A robot cleaner finds its way partly by touch, and its hard bumper should not be what meets the furniture. Design the soft band that does. Radii are from the robot's centre, heights from the floor.
- The bumper has an outside radius of 150 mm. A groove for the band runs from 24 to 31 mm high, with its floor at a radius of 149.5 mm.
- The groove goes round the front from 21 mm ahead of the robot's centre on one side to the same point on the other, with half-round ends.
- A window higher up lies flush with the bumper and must be spared by upright surfaces.
- The robot weighs 2.3 kg and arrives at 0.3 m/s. It may grow by at most 2 mm in radius.
- Sunlight, cleaners, years of light knocks.
- 100,000 a year.

To meet a table leg before bumper and window do, the band only has to stand proud. I let it out to a radius of 150.8 mm, 0.8 mm beyond both. Seated 0.5 mm deep, it is 1.3 mm thick in all.

The groove keeps it from being pushed up or down, and glue holds it in. It is 6.8 mm high, 0.1 mm clear of the groove at each edge. Its upper and lower edges slope back over 1.4 mm to within 0.05 mm of the bumper's surface, so that an edge passing up or down rides over the band and doesn't peel it off.

The slope goes on round both half-round ends, and over the last 1.4 mm comes down to within 0.1 mm of the bumper's surface. An end cut square would stand 0.8 mm proud, and a door frame that comes from behind as the robot turns or backs could catch it and peel the band off.

EPDM rubber stands sunlight and household cleaners. The band is moulded to its curve, some 430 mm round, and pressed from a charge. It then lies in the groove without tension, which a straight strip bent round the bumper would not do at its ends.

The model, in CadQuery:

```python
"""Buffer strip."""

import cadquery as cq

RADIUS = 150
WINDOW_END = 21
BUFFER_LOW, BUFFER_HIGH, BUFFER_IN, BUFFER_OUT = 24, 31, 149.5, 150.8

play = 0.1
middle = (BUFFER_LOW + BUFFER_HIGH) / 2

# A band round the bumper with round ends
crown = [(BUFFER_IN, BUFFER_LOW), (RADIUS, BUFFER_LOW), (BUFFER_OUT, BUFFER_LOW + 1.5), (BUFFER_OUT, BUFFER_HIGH - 1.5), (RADIUS, BUFFER_HIGH), (BUFFER_IN, BUFFER_HIGH)]
window = (
    cq.Workplane("XY", origin=(0, (WINDOW_END + play + 200) / 2, middle))
    .box(320, 200 - WINDOW_END - play, BUFFER_HIGH - BUFFER_LOW - 2 * play)
    .edges("|X")
    .fillet((BUFFER_HIGH - BUFFER_LOW) / 2 - play - 0.05)
)
strip = (
    cq.Workplane("XZ")
    .polyline(crown)
    .close()
    .revolve(360, (0, 0, 0), (0, 1, 0))
    .intersect(window)
)

r = (BUFFER_HIGH - BUFFER_LOW) / 2 + 0.1  # a little more than the groove's ends have, so that the cones run out into the edges' slopes
y, rise = WINDOW_END + r, BUFFER_OUT - RADIUS
x = (RADIUS ** 2 - y ** 2) ** 0.5

# what is cut away round the ends: the edges' slope goes on there as half a cone
slope = (
    cq.Workplane("XZ")
    .polyline([(r, 0), (r - 3, 2 * rise), (r + 1, 2 * rise), (r + 1, 0)])
    .close()
    .revolve(360, (0, 0, 0), (0, 1, 0))
)
below = cq.Workplane("XY").box(320, y, 60, centered=(True, False, False))
for s in (1, -1):
    place = cq.Plane(origin=(s * x, y, middle), xDir=(-s * y, x, 0), normal=(s * x, y, 0))
    end = cq.Workplane(obj=slope.val().moved(place.location)).intersect(below)
    strip = strip.cut(end)

result = strip
```
